This piece gives a precision rail a straight base on a welded frame that is never machined. Each laser cutter has two, so 600 are needed a year.

Datum: the middle of the rail's underside.

- Rail: 15 mm wide, 668 long, with 17 M3 screws at 40 mm pitch that reach 4.5 mm below it.
- Rubber end stops, 15 mm across with 6 mm long M4 studs, on the centreline at ±341.9 mm.
- Frame tube below: 40 mm wide, its top nominally 8 mm under the rail, with M5 threads on the centreline at ±100 and ±300 mm.
- The tube may be bowed or twisted by about a millimetre. The rail must still be set straight, level and parallel to its twin.
- Load: half of a 7.5 kg gantry, with quick reversals.
- The mill takes 800 mm.

Weld heat would bend a base fixed to the frame for good, so this one is bolted and adjustable. Bright S235 flat bar of 35 x 6 arrives straight, needs no facing, and leaves 2 mm above the tube for shims. Sawn to 700 mm, it just holds both end stops and fits the mill.

At each of the four M5 positions a pair of M4 threads, 24 mm apart, takes set screws that push against the tube. They correct height and twist, and stay 2.5 mm clear of the rail's edges. The bolt between them then clamps the bar on its shims. Its 6.6 mm hole leaves 0.8 mm each way and the recess round its 9.5 mm head 0.75 mm, so the bar can move 0.75 mm each way to set it parallel.

The bolts lie under the rail, so their button heads, 2.75 mm high, sink into recesses 11 mm wide and 3 deep, which leaves 3 mm of steel to clamp. The rail's M3 threads go right through and fall 20 mm from the nearest bolt. Blackening protects the bar without the thickness of paint.

The part in OpenSCAD (millimetres):

```openscad
// Rail seat.

$fn = 96;

CLEAR_M6 = 6.6;  // ISO 273, medium
RAIL_PITCH = 40;
BLOCK_L = 58.8;
BUFFER = 15;  // rubber end stops, across and high
Y_TRAVEL = 600;
OVERRUN = 5;  // from each end of the travel to the stop
Y_RAIL_HOLES = 17;
Y_BUFFER = (Y_TRAVEL + BLOCK_L + BUFFER) / 2 + OVERRUN;
SEAT = [35, 6, 700];
SEAT_BOLTS = [4, 200];
SEAT_JACKS = 24;
SEAT_SINK = [11, 3];
SIDES = [-1, 1];
eps = 0.01;

function row(count, pitch) = [for (k = [0 : count - 1]) (k - (count - 1) / 2) * pitch];

module hole(d) {
    translate([0, 0, -SEAT[1] - eps])
        cylinder(d = d, h = SEAT[1] + 2 * eps);
}

module counterbore_hole(d, sink) {
    hole(d);
    translate([0, 0, -sink[1]])
        cylinder(d = sink[0], h = sink[1] + eps);
}

difference() {
    translate([-SEAT[2] / 2, -SEAT[0] / 2, -SEAT[1]])
        cube([SEAT[2], SEAT[0], SEAT[1]]);

    for (x = row(Y_RAIL_HOLES, RAIL_PITCH))
        translate([x, 0, 0])
            hole(3);

    for (i = SIDES)
        translate([i * Y_BUFFER, 0, 0])
            hole(4);

    for (x = row(SEAT_BOLTS[0], SEAT_BOLTS[1]))
        translate([x, 0, 0]) {
            counterbore_hole(CLEAR_M6, SEAT_SINK);  // the M5 bolts have room to set the seats parallel
            for (j = SIDES)
                translate([0, j * SEAT_JACKS / 2, 0])
                    hole(4);
        }
}
```
